Three circuit boards have to stand in the rover's electronics box, whose floor measures 295 × 195 mm inside. Count from the floor's middle, x across and y to the rear.

- Driver board, 240 × 104 × 1.6 mm: holes at x = 0 and ±115.5, y = -80.5 and 14.5.
- Charge controller: holes at x = 49 and 111, y = 32 and 76.
- Computer: holes at x = -99 and -41, y = 27.5 and 76.5. Its supply plug reaches forward to y = 13, with its underside 0.35 mm above the computer's.

The first two take 2.9 × 9.5 tapping screws, the computer 2.2 × 6.5. Four M4 screws at (±70, ±50), with heads 2.2 mm high, hold the box down and can hold your part too. Keep a 36 mm air outlet at (0, -40) clear, and the drains at (±143.5, ±86). The outlet's two M3 screws, at (-16, -24) and (16, -56), stand 6.5 mm up from the floor, with their nuts. The rover shakes and gets hot in the sun. 20 a year.

One piece that holds all fourteen posts in place saves drilling the box for each. I print it flat in PETG, posts upward, as a ladder 3 mm thick. Three rails run under the rows of holes, and two bars, 16 mm wide, join them at x = ±70, where the box's screws pass through. The air outlet lies in the open field between bars and rails, and the drains lie outside the ladder.

Driver board and charge controller stand 9 mm above the floor, which clears the M4 heads by 3.8 mm and the ends of the outlet's screws, under the driver board, by 2.5 mm. The computer can't stand at that height: its plug reaches over the driver board and would cut 1.2 mm into it. At 15 mm it passes 4.7 mm above.

The posts are 7 mm thick. Their pilot holes, 2.3 mm and 1.7 mm for the two screw sizes, are drilled to size after printing.

The model, in CadQuery:

```python
"""Board carrier. A ladder on the housing's floor, with a post under each hole of the three boards; the housing's screws pass through its two bars."""

import cadquery as cq

M4_CLEAR = 4.5
BOX_SCREWS = [(x, y) for x in (-70, 70) for y in (-50, 50)]
POST_D, POST_H, COMPUTER_POST_H = 7, 9, 15  # of the carrier under the boards; the computer's plug lies over the driver board
CARRIER_T, CARRIER_RAIL, CARRIER_BAR, BOARD_PILOT, COMPUTER_PILOT = 3, 10, 16, 2.3, 1.7
BOARD_Y = -33
BOARD_HOLES = [(x, y) for x in (-115.5, 0, 115.5) for y in (-47.5, 47.5)]
COMPUTER_AT = (-60, 52)
COMPUTER_HOLES = [(x, y) for x in (-39, 19) for y in (-24.5, 24.5)]  # the Raspberry Pi's 58 x 49 pattern
CHARGER_AT = (80, 54)
CHARGER_HOLES = [(x, y) for x in (-31, 31) for y in (-22, 22)]
BOARD_POSTS = [(x, BOARD_Y + y) for x, y in BOARD_HOLES]
COMPUTER_POSTS = [(COMPUTER_AT[0] + x, COMPUTER_AT[1] + y) for x, y in COMPUTER_HOLES]
CHARGER_POSTS = [(CHARGER_AT[0] + x, CHARGER_AT[1] + y) for x, y in CHARGER_HOLES]

rails = (BOARD_POSTS[0::2], [*BOARD_POSTS[1::2], *COMPUTER_POSTS[0::2], *CHARGER_POSTS[0::2]], [*COMPUTER_POSTS[1::2], *CHARGER_POSTS[1::2]])
front, rear = BOARD_POSTS[0][1], COMPUTER_POSTS[1][1]
part = (
    cq.Workplane("XY")
    .pushPoints([(x, (front + rear) / 2) for x, _ in BOX_SCREWS[0::2]])
    .rect(CARRIER_BAR, rear - front)
    .extrude(CARRIER_T)
)
for posts in rails:
    (x0, x1), (y0, y1) = [(min(places), max(places)) for places in zip(*posts)]
    rail = (
        cq.Workplane("XY")
        .center((x0 + x1) / 2, (y0 + y1) / 2)
        .rect(x1 - x0 + CARRIER_RAIL, y1 - y0 + CARRIER_RAIL)
        .extrude(CARRIER_T)
        .edges("|Z")
        .fillet(CARRIER_RAIL / 3)
    )
    part = part.union(rail)
part = part.cut(cq.Workplane("XY").pushPoints(BOX_SCREWS).circle(M4_CLEAR / 2).extrude(CARRIER_T))

for posts, pilot, height in ((BOARD_POSTS + CHARGER_POSTS, BOARD_PILOT, POST_H), (COMPUTER_POSTS, COMPUTER_PILOT, COMPUTER_POST_H)):
    part = part.union(cq.Workplane("XY").pushPoints(posts).circle(POST_D / 2).extrude(height))
    part = part.cut(cq.Workplane("XY").pushPoints(posts).circle(pilot / 2).extrude(height))

result = part
```
